A two-blade folding propeller, 1422 mm across, needs the lower plate of its hub. Take the top of the motor bell as z = 0 and the shaft's axis as origin.

The shaft's head stands 4 mm proud and 24 mm across and should centre the plate. The bell has M5 threads at x = ±21, y = ±13. The blades turn on 12 mm pins at x = ±45, which are pressed into this plate and measure 12.04 mm there. Each pin has a head 18 mm across and 2.5 mm thick at its lower end, which must not touch the bell, and 30 mm washers lie round the pins on top of the plate. A second plate ties the pins together above the blades.

At peak speed each blade pulls outward with 6.4 kN, shared by both plates. Motor torque reaches 31 N m, and thrust 590 N. Outdoor use, 800 a year.

Half a blade's pull, 3.2 kN, reaches this plate through each pin hole. The pin's head must sink into the underside, so a recess 18.5 mm wide and 2.7 mm deep takes part of the thickness. A 7 mm plate leaves 4.3 mm round the pin, which bears 62 MPa (3.2 kN / (12 mm x 4.3 mm)). 7075-T6 carries that with a wide margin, and the plate is milled from it.

The recess keeps the head 0.2 mm off the bell, and the pin's press fit, 0.04 mm over the 12 mm hole, holds it there at rest. Thrust pulls the head up against the recess's floor, so the pin cannot leave through the top.

The outline is stretched round a 48 mm circle at the shaft and 32 mm circles at the pins. That gives the washers full support with 1 mm to spare. A 24 mm bore with a lead-in fits over the shaft's head and centres the propeller, and four 5.5 mm holes take the M5 screws.

CAD program (CadQuery, mm):

```python
"""Hub seat. The top of the motor bell, the brief's z = 0, lies at z = 86 here."""

import math
import cadquery as cq

CLEARANCE = {3: 3.4, 4: 4.5, 5: 5.5, 6: 6.6, 8: 8.5}
LEAD = 0.5  # lead-in of bores and shafts
PIN_HEAD_D = 18
HEAD_T = 2.5
BELL_TOP = 86
SPIGOT_D = 24
BLADE_PIVOT = 45
SEAT_T = 7
HUB_SCREWS = [(x, y) for x in (-21, 21) for y in (-13, 13)]
BLADE_PIN_D = 12
HUB_R = 24
END_R = 16


def polar(radius, angle):
    return radius * math.cos(math.radians(angle)), radius * math.sin(math.radians(angle))


PIVOTS = [(-BLADE_PIVOT, 0), (BLADE_PIVOT, 0)]

# Where the straight flanks touch the hub and end circles
touch = math.degrees(math.acos((HUB_R - END_R) / BLADE_PIVOT))
hub_x, hub_y = polar(HUB_R, touch)
end_x, end_y = polar(END_R, touch)
end_x += BLADE_PIVOT

seat = (
    cq.Workplane("XY", origin=(0, 0, BELL_TOP))
    .moveTo(end_x, -end_y)
    .threePointArc((BLADE_PIVOT + END_R, 0), (end_x, end_y))
    .lineTo(hub_x, hub_y)
    .threePointArc((0, HUB_R), (-hub_x, hub_y))
    .lineTo(-end_x, end_y)
    .threePointArc((-BLADE_PIVOT - END_R, 0), (-end_x, -end_y))
    .lineTo(-hub_x, -hub_y)
    .threePointArc((0, -HUB_R), (hub_x, -hub_y))
    .close()
    .extrude(SEAT_T)
)

# Spigot bore, with its lead-in on the underside
seat = seat.faces("<Z").workplane(origin=(0, 0, BELL_TOP)).hole(SPIGOT_D)
seat = seat.faces("<Z").edges(cq.selectors.RadiusNthSelector(0)).chamfer(LEAD)

# Blade pins, their heads sunk into the underside, and hub screws
seat = (
    seat.faces("<Z").workplane(origin=(0, 0, BELL_TOP))
    .pushPoints(PIVOTS)
    .cboreHole(BLADE_PIN_D, PIN_HEAD_D + 0.5, HEAD_T + 0.2)
    .faces("<Z").workplane(origin=(0, 0, BELL_TOP))
    .pushPoints(HUB_SCREWS)
    .hole(CLEARANCE[5])
)

result = seat
```
